Stored upright, a 27 kg bench rests on two small feet and a third support elsewhere. Each small foot sits under a steel plate of 38 x 45.5 mm with 3 mm corner radii. As the bench is tipped up, its whole weight passes over the lower edges of these two feet, 133 N on each.

Fixing points are two tapped M5 holes, 22 mm apart along the 45.5 mm side and centred. The screws come from the floor side, with heads 2.75 mm high and 15 x 1 mm washers. Each tightens on a steel collar, 8 mm outside and 2 mm long, standing on the plate.

The foot must not slip, mark the floor or let metal touch it, and should be no thicker than 10 mm. We use 8,000 a year.

Moulded rubber grips and protects the floor. The pad copies the plate's outline, 38 x 45.5 mm, and is 8 mm thick.

That thickness comes from the screws. Collar, washer and head stack up to 5.75 mm, which leaves the heads 2.25 mm short of the floor. Each screw has a 16 mm bore, 5.6 mm deep, that takes the 15 mm washer. The 2.4 mm of rubber left above it is squeezed by 0.4 mm before the washer meets the 2 mm collar, so the screw tightens on steel and the rubber stays held. The 7.7 mm through holes grip the collars.

The floor edges are rounded by 1.5 mm, because the bench rolls over them as it is tipped up. The bores open towards the floor, so the pad lifts out of a simple two-part mould.

The part in FreeCAD (millimetres):

```python
"""Fork bumper. The sole lies on z = 0, with the screws sunk in it."""

import FreeCAD as App
import Part
from FreeCAD import Vector

SHEET = 3
FOOT_EDGE_R = 1.5
FOOT_HOLE = 7.7
FOOT_SQUEEZE = 0.4
FORK_PLAY = 1.5  # with HUB_L and twice SHEET it makes up the plate's width of 45.5
FORK_TIP = 38
HUB_L = 38
FORK_BUMPER_T = 8
BUMPER_R = 3
BUMPER_SCREW_PITCH, BUMPER_BORE, BUMPER_COLLAR_L = 22, 16, 2  # distance between the screws, bore for their washers, length of their steel collars
SIDES = (-1, 1)
BUMPER_SCREWS = [(0, side * BUMPER_SCREW_PITCH / 2) for side in SIDES]
FORK_W = HUB_L + FORK_PLAY + 2 * SHEET

bumper = Part.makeBox(FORK_TIP, FORK_W, FORK_BUMPER_T, Vector(-FORK_TIP / 2, -FORK_W / 2, 0))
uprights = [e for e in bumper.Edges if e.BoundBox.ZLength > FORK_BUMPER_T / 2]
bumper = bumper.makeFillet(BUMPER_R, uprights)
sole = min(bumper.Faces, key=lambda f: f.CenterOfMass.z)
bumper = bumper.makeFillet(FOOT_EDGE_R, sole.Edges)

for x, y in BUMPER_SCREWS:
    hole = Part.makeCylinder(FOOT_HOLE / 2, FORK_BUMPER_T + 2, Vector(x, y, -1))
    bore = Part.makeCylinder(BUMPER_BORE / 2, FORK_BUMPER_T - BUMPER_COLLAR_L - FOOT_SQUEEZE, Vector(x, y, 0))
    bumper = bumper.cut(hole).cut(bore)

result = bumper
Part.show(result)
```
